- Joins one landing leg of a 26 kg spraying drone to the underside of its hub.
- Datum: the point where the leg's axis meets the hub plate's flat underside. x points the way the leg leans.
- Leg: tube of 18 mm outside diameter, up to 0.1 mm over size, leaning 22 degrees from vertical. Its top end stands 7 mm down the axis.
- Hub plate: 4 mm thick, with four 3.4 mm holes at x = 17.5 and -15.5, ±11 mm across.
- A hard landing pushes up to 750 N up the leg, or pulls up to 470 N down it.
- In flight the four legs also carry the tank, with 10 kg of spray and the 4.2 kg battery.
- A bent leg must come out downward, with the socket left on the hub.
- Outdoors, in pesticide mist and rinsing water.
- 1,600 a year.

The socket has to hold a slanting tube under a flat plate and release it for repair. At 1,600 a year I die-cast it in A380, then bore and tap it. Milling the slanted barrel and flange from solid would waste most of the block.

The flange is 44 x 30 x 5 mm, with four M3 threads under the plate's holes. Its end faces run parallel to the leg, so a slide can draw along that one direction.

The barrel is 22 mm across and bored to 18.15 mm, which admits a tube that is 0.1 mm over size. A ledge at 7 mm takes the 750 N push directly, so only the pull depends on grip. For that, the barrel holds 31 mm of tube and is slit on one side. One M3 screw, 5 mm from the mouth, draws the slit together. The slit widens toward the mouth so that the die's blade pulls out. Whether one screw holds 470 N must be tested. The test must include vibration, because the same grip carries the tank in flight.

The model, in CadQuery:

```python
"""Leg socket."""

import math
import cadquery as cq


def cos(angle):
    return math.cos(math.radians(angle))


def tan(angle):
    return math.tan(math.radians(angle))


SIDES = (1, -1)
CLEAR = {3: 3.4, 4: 4.5, 5: 5.5}  # ISO 273 medium
TUBE_PLAY = 0.15  # in closed sockets, for drawn tube that is 0.1 over size
LEG_D = 18
LEG_SPLAY = 22
LEG_RAKE = 1.2
LEG_TILT = math.degrees(math.acos(cos(LEG_SPLAY) * cos(LEG_RAKE)))
FITTING_WALL = 2
EAR_D = 7.6
EAR_H = 5
LEG_FLANGE, LEG_SEAT, LEG_REACH = (44, 30, 5), 7, 38
LEG_SCREWS = [(1 + i * 16.5, j * 11) for i in SIDES for j in SIDES]
LEG_PINCH = (LEG_REACH - 5, -LEG_D / 2 - 3.8, 0)


def pinch_slit(start, end, reach):
    """A wedge in the parting plane on the -y side of the x axis, which the slide's blade forms."""
    section = [(start, 0.9), (end, 1.6), (end, -1.6), (start, -0.9)]
    return cq.Workplane("XZ").polyline(section).close().extrude(reach)


def socket_core(bore, seat, reach, start):
    """A tube's socket along the x axis, with its lead-in and its stop."""
    profile = [
        (start, 0),
        (start, bore / 2 - 2.3),
        (seat - 2 / tan(59), bore / 2 - 2),
        (seat, bore / 2),
        (reach - 0.5, bore / 2),
        (reach, bore / 2 + 0.5),
        (reach, 0),
    ]
    return cq.Workplane("XY").polyline(profile).close().revolve(360, (0, 0, 0), (1, 0, 0))


def along_leg(body):
    """Turn a body from the x axis onto the leg's axis."""
    return body.rotate((0, 0, 0), (0, 0, 1), LEG_TILT - 90)


def leg_socket():
    """The flange lies under y = 0, and the leg leans toward +x."""
    length, width, thick = LEG_FLANGE
    lean = tan(LEG_TILT)
    flange = (
        cq.Workplane("XY")
        .polyline([
            (-length / 2 - lean, 1),
            (thick * lean - length / 2, -thick),
            (length / 2 + thick * lean, -thick),
            (length / 2 - lean, 1),
        ])
        .close()
        .extrude(width / 2, taper=1)
        .mirror("XY", union=True)
    )
    # the short edges at the flange's four corners
    flange = flange.faces("|Z").edges().filter(lambda e: e.Length() < 10).chamfer(2)

    tube = (
        cq.Workplane("YZ", origin=(-6, 0, 0))
        .circle(LEG_D / 2 + FITTING_WALL)
        .extrude(LEG_REACH + 6)
    )
    above = cq.Workplane("XY").box(60, 20, 40, centered=(True, False, True))
    ears = (
        cq.Workplane("XY", origin=LEG_PINCH)
        .center(0, 2.5)
        .slot2D(5 + EAR_D, EAR_D, 90)
        .extrude(EAR_H, taper=2)
        .mirror("XY", union=True)
    )
    part = flange.union(along_leg(tube)).cut(above).union(along_leg(ears))

    core = socket_core(LEG_D + TUBE_PLAY, LEG_SEAT, LEG_REACH, -6)
    slit = pinch_slit(16, LEG_REACH + 20, 17)
    part = part.cut(along_leg(core)).cut(along_leg(slit))

    clearance = cq.Workplane("XY", origin=LEG_PINCH).circle(CLEAR[3] / 2).extrude(EAR_H + 0.1)
    pilot = cq.Workplane("XY", origin=LEG_PINCH).circle(3 / 2).extrude(-EAR_H - 0.1)
    screws = cq.Workplane("XZ").pushPoints(LEG_SCREWS).circle(3 / 2).extrude(thick)
    return part.cut(along_leg(clearance)).cut(along_leg(pilot)).cut(screws)


result = leg_socket()
```
